Please design the plate, 4,000 a year, that closes a drone's centre frame from above and carries its 4 kg battery. Measure from the craft's centre.

Four arm clamps lie under it on the diagonals, 102 to 134 mm out and 50 wide. Their M3 screws are 108 and 128 out, 21.5 either side. Two more screws per clamp, at 118 and ±21.5, are already fitted; their 5.5 mm heads stand 3 mm above the clamp.

The battery seat's M3 screws come from above at (±22, ±58), where no tool reaches underneath. Receiver trays hang from M3 screws at (±69, ±12). A 58 x 42 flight controller with plugs all round sits just below the centre and must be reachable. So must screws at (±46, 0) and (±68, ±36).

Each clamp pushes inward with 1.4 kN at full thrust. The shell leaves 139 mm along the diagonals.

Four inward pushes and an opening in the middle make this a square frame with four lobes. Each push splits into about 1 kN along the two sides next to it. The narrowest side is 25 mm wide, less a 4.2 mm hole: 990 N / (20.8 x 2) = 24 MPa. The sides are in compression, so they must not buckle either. The long ones, 39 mm wide and 100 mm long beside the opening, are the weaker: taken as hinged at both ends, each holds π² x 69,000 x (39 x 2³ / 12) / 100² = 1.8 kN. A 2 mm sheet is enough.

The seat's nuts have to stay in place by themselves, so they are pressed into the plate. That settles the alloy: 6061-T6 is soft enough for them to clinch. Their 4.2 mm holes are reamed after laser cutting.

The opening is 72 x 100 mm, for the controller and its plugs. The lobes are 54 mm wide and end at 134 mm, flush with the clamps. Holes of 6 mm clear the heads of the fitted arm screws and let a driver through to the screws below.

The part in CadQuery (millimetres):

```python
"""Top plate."""

import math
import cadquery as cq

M3_CLEAR = 3.4
CLINCH_M3 = 4.2
CLAMP_TO = 134
LOBE_HALF = 27
THROUGH_BOLTS, SADDLE_BOLTS = ([(r, v) for r in (108, 128)] for v in (-21.5, 21.5))  # one side of each clamp, and the other
CLAMP_BOLTS = THROUGH_BOLTS + SADDLE_BOLTS
DOWEL_R = 118
ARM_BOLTS = [(DOWEL_R, v) for _, v in CLAMP_BOLTS[::2]]  # they hold the arm with the top plate off
TOP_T = 2
COVER_BOLTS = [(x, y) for x in (-68, 68) for y in (-36, 36)] + [(-38, 100), (38, 100)]
BOARD_POSTS = [(-46, 0), (46, 0), (0, 46), (0, -30)]
TRAY_POSTS = [(69, -12), (69, 12)]
WELL = (72, 100)
SEAT_BOLTS = [(x, y) for x in (-22, 22) for y in (-58, 58)]


def both_sides(half):
    """An outline from its half at u > 0."""
    return [*half, *[(-u, v) for u, v in reversed(half)]]


def both_ends(half):
    """An outline from its half at v > 0."""
    return [*half, *[(u, -v) for u, v in reversed(half)]]


def on_diagonals(points):
    """Points given along and beside an inner arm, at all four arms."""
    angles = [math.radians(225 + 90 * k) for k in range(4)]
    return [
        (u * math.cos(a) - v * math.sin(a), u * math.sin(a) + v * math.cos(a))
        for a in angles
        for u, v in points
    ]


well = (
    cq.Workplane("XY")
    .box(*WELL, TOP_T, centered=(True, True, False))
    .edges("|Z")
    .fillet(10)
)

result = (
    cq.Workplane("XY")
    .polyline(on_diagonals(both_ends([(79, -LOBE_HALF), (CLAMP_TO, -LOBE_HALF)])))
    .close()
    .extrude(TOP_T)
    .edges("|Z")
    .fillet(5)
    .cut(well)
    .faces(">Z")
    .workplane(origin=(0, 0, TOP_T))
    .pushPoints(on_diagonals(CLAMP_BOLTS) + both_sides(TRAY_POSTS))
    .hole(M3_CLEAR)
    .faces(">Z")
    .workplane(origin=(0, 0, TOP_T))
    .pushPoints(SEAT_BOLTS)
    .hole(CLINCH_M3)
    .faces(">Z")
    .workplane(origin=(0, 0, TOP_T))
    .pushPoints(BOARD_POSTS[:2] + COVER_BOLTS[:4] + on_diagonals(ARM_BOLTS))  # for the driver, and round the arm screws' heads
    .hole(6)
)
```
